One end of the carrying handle of an 18 kg robotic mower needs a support under the chassis's rear ledge. With z up from the lawn, y forward from the rear axle and x to the right from the middle, the ledge's underside lies at z 174, with 4.6 mm holes at (128, −124) and (152, −124), each under a boss of the chassis that starts at z 180 and takes a 4.2 mm thread-forming screw; the chassis wall is at y −112, and behind y −137 a hanging apron leaves free only what lies below z 162 between x 105 and x 167, and hangs to z 143 on either side of that. The handle is a 14 mm round bar along x at y −130, z 141, ending at x 124, with a vertical 4.5 mm hole at x 116; lifting can press it upward with 280 N at this end, or pull it as hard to the rear when the mower hangs nose down, outdoors and wet, on 2,000 machines a year.

An upward pull should go straight into the ledge, without loading the screws. I mould it in glass-filled nylon as a box with 3 mm walls, open below so that it leaves the mould without slides.

A boss runs from the bar's top at z 148 up to the roof under the ledge. Its smallest section, 8.4 mm outside and 3.3 mm inside, has 47 mm², so 280 N makes 6 N/mm². A notch in the inner wall, open downward, lets the bar rise into place from below. One screw through the bar then enters the boss.

The roof steps down to z 161 at the rear and so passes 1 mm under the apron. Two 4.6 mm holes line up with those of the ledge, so the screws that hold the bracket can go on into the chassis above. When the mower hangs, 280 N on a 33 mm lever prises at the bracket with 9 N m, so their hold is to be tested.

The model, in build123d:

```python
"""Right handle bracket."""

import functools
import math
from build123d import *

SIDES = (-1, 1)
PILOT_42, CLEAR_42, BOSS_42 = 3.3, 4.6, 8.4  # holes and boss for a 4.2 thread-forming screw
BOSS_DRAFT, BORE_DRAFT = 0.6, 0.55
WALL = 4
RIM_Z = 178
TUB_REAR = -112
COVER_SCREWS = [(s * x, y) for x, y in ((55, -128), (152, -124), (164, 44), (164, 110), (164, 330), (158, 462), (55, 486)) for s in SIDES]  # x, y of the screws round the chassis's rim; the fourth also holds this bracket
BRACKET_IN, BRACKET_OUT, BRACKET_REAR, BRACKET_FOOT, BRACKET_TOP = 106, 166, -150, 103, 161
BRACKET_SCREW, BRACKET_WALL = (128, -124), 3
BAR_D = 14
BAR_Y = -130
BAR_Z = 141
BAR_SCREW_X = 116


def outline(corners, inset=0):
    """A face inside anticlockwise corners (x, y, radius), drawn in all round by inset."""
    points, ends = [Vector(c[0], c[1]) for c in corners], []
    for k, corner in enumerate(corners):
        come, go = (points[k] - points[k - 1]).normalized(), (points[(k + 1) % len(points)] - points[k]).normalized()
        turn = math.atan2(come.cross(go).Z, come.dot(go))
        left = Vector(-come.Y - go.Y, come.X + go.X).normalized()
        tip = points[k] + left * (inset / math.cos(turn / 2))
        radius = max(corner[2] - math.copysign(1, turn) * inset, 0.5) if len(corner) > 2 and corner[2] else 0
        reach = radius * abs(math.tan(turn / 2))
        ends.append((tip - come * reach, tip + left * math.copysign(radius / math.cos(turn / 2) - radius, turn), tip + go * reach, radius))
    edges = []
    for k, (start, middle, end, radius) in enumerate(ends):
        edges.append(Edge.make_line(ends[k - 1][2], start))
        if radius:
            edges.append(Edge.make_three_point_arc(start, middle, end))
    return Face(Wire(edges))


def turned(profile, inset=0, arc=360):
    """A solid of revolution about z from its corners (r, z, radius)."""
    with BuildPart() as solid:
        revolve(Plane.XZ * outline(profile, inset), Axis.Z, arc)
    return solid.part


def peg(d, z0, z1, draft=BOSS_DRAFT, at=(0, 0)):
    """A boss or core pin, d across at z0, that narrows by the draft toward z1."""
    tip = d / 2 - abs(z1 - z0) * math.tan(math.radians(draft))
    return Pos(*at) * turned([(0, z0), (d / 2, z0), (tip, z1), (0, z1)])


def boss(d, tip, root, at=(0, 0)):
    """A boss, d across at its tip, that widens toward its root."""
    return peg(d, tip, root, -BOSS_DRAFT, at)


def polar(radius, angle, at=(0, 0)):
    return at[0] + radius * math.cos(math.radians(angle)), at[1] + radius * math.sin(math.radians(angle))


def facet(point, heading, slope, inset=0):
    """A plane through a point that falls by the slope toward the heading (degrees from +x)."""
    normal = Vector(*polar(math.sin(math.radians(slope)), heading), math.cos(math.radians(slope)))
    return Plane(Vector(point) - normal * inset, z_dir=normal)


LEDGE_Z = RIM_Z - WALL


@functools.cache
def bracket_skin(inset):
    side = [(TUB_REAR - 0.5, BRACKET_FOOT - 10, 0), (TUB_REAR - 1.5, LEDGE_Z, 0), (-135.5, LEDGE_Z, 0), (-136, BRACKET_TOP, 0), (-142, BRACKET_TOP, 3.5),
            (BRACKET_REAR + 1, 150, 3.5), (BRACKET_REAR, BRACKET_FOOT - 10, 0)]
    with BuildPart() as skin:
        extrude(Plane.YZ * outline(side, inset), 200, dir=(1, 0, 0))
        split(bisect_by=facet((BRACKET_OUT, 0, BRACKET_FOOT), 0, 89.2, inset), keep=Keep.BOTTOM)
        split(bisect_by=facet((BRACKET_IN, 0, BRACKET_FOOT), 180, 89.2, inset), keep=Keep.BOTTOM)
    return skin.part


@functools.cache
def make_handle_bracket_right():
    """Open below; it hangs under the chassis's ledge and takes one end of the handle."""
    with BuildPart() as bracket:
        add(bracket_skin(0))
        add(bracket_skin(BRACKET_WALL), mode=Mode.SUBTRACT)
        split(bisect_by=Plane.XY.offset(BRACKET_FOOT), keep=Keep.TOP)
        add(boss(BOSS_42, BAR_Z + BAR_D / 2, LEDGE_Z - 1, (BAR_SCREW_X, BAR_Y)))
        notch = [(BAR_Y + 8.2, BRACKET_FOOT - 1, 0), (BAR_Y + 7.1, BAR_Z + BAR_D / 2, 6.9), (BAR_Y - 7.1, BAR_Z + BAR_D / 2, 6.9),
                 (BAR_Y - 8.2, BRACKET_FOOT - 1, 0)]
        extrude(Plane.YZ.offset(BRACKET_IN - 1) * outline(notch), 6, dir=(1, 0, 0), mode=Mode.SUBTRACT)
        add([peg(CLEAR_42, LEDGE_Z - 4, LEDGE_Z, 0, at) for at in (BRACKET_SCREW, COVER_SCREWS[3])], mode=Mode.SUBTRACT)
        add(peg(PILOT_42, BAR_Z + BAR_D / 2, LEDGE_Z - BRACKET_WALL, BORE_DRAFT, (BAR_SCREW_X, BAR_Y)), mode=Mode.SUBTRACT)
    return bracket.part


result = make_handle_bracket_right()
```
